Two air ports pass through an upright wall in a robot vacuum. On the machinery side, a roller housing and an air duct butt against that wall, and we need one seal for both joints.

Heights are from the floor, widths centred on the robot.
- Ports in the wall: 76 mm wide, one from 30 to 42 mm, the other from 52 to 62 mm, corners of 2 mm.
- Roller housing: a flat face 80 mm wide, up to 44 mm. Duct: an open end 80 mm wide from 50 to 63.6 mm, with edges only 2 mm thick, and 1.6 mm at the top.
- Gap to the wall when both are screwed down: 1.8 to 2.2 mm.
- Both units are lowered 1.3 mm ahead of their place and then pushed back. They mustn't drag the seal down.
- The wall offers a face from 22 to 71 mm.

The fan draws up to 1,800 Pa, and air leaking from port to port skips the filter. Quantity: 50,000 a year.

Thickness decides this piece. During lowering the gap is at least 1.8 + 1.3 = 3.1 mm, so a 3 mm seal stays clear by 0.1 mm. Pushed home, the gap of about 2 mm squeezes it by a third. That takes up the scatter of two separate mouldings. Sheet foam commonly varies by more than 0.1 mm, though, and a thick sheet would rub as the units come down. The order must therefore say 2.7 to 3.1 mm, adhesive included. Even the thinnest is then squeezed by 0.5 mm in the widest gap.

Soft closed-cell EPDM foam suits this. It yields under thin edges without bending the duct, and air can't pass through its cells. Solid rubber would need far more force for the same squeeze.

I cut both joints from one flat piece, 92 × 48 mm, with two windows the size of the ports. The 10 mm bridge between them is shared by housing and duct, and no joint is left where air could cross from port to port. The 8 mm rim reaches 6 mm past the 80 mm faces on each side, but the windows allow less: they are flush with the inside of the duct's edges, so each millimetre out of place takes one from a contact of 2 mm, or 1.6 mm at the top. The seal must be stuck on within 1 mm, its windows in line with the ports. A steel-rule die cuts outline and windows in one stroke, and there is no mould to pay for.

The model, in CadQuery:

```python
"""Port seal, between the machinery side of the wall and the roller housing and duct.

Drawn flat: x runs across the robot from its middle, y is the height from the floor, and z the distance from the wall.
"""

import cadquery as cq

PORT_W, THROAT_Z, OUTLET_Z = 76, (30, 42), (52, 62)
PORT_SEAL_T = 3
PORT_SEAL_RIM = 8


def block(x0, x1, y0, y1, r):
    return (
        cq.Workplane("XY")
        .center((x0 + x1) / 2, (y0 + y1) / 2)
        .rect(x1 - x0, y1 - y0)
        .extrude(PORT_SEAL_T)
        .edges("|Z")
        .fillet(r)
    )


rim = PORT_SEAL_RIM

gasket = block(-PORT_W / 2 - rim, PORT_W / 2 + rim, THROAT_Z[0] - rim, OUTLET_Z[1] + rim, 4)
for z in (THROAT_Z, OUTLET_Z):
    gasket = gasket.cut(block(-PORT_W / 2, PORT_W / 2, *z, 2))

result = gasket
```
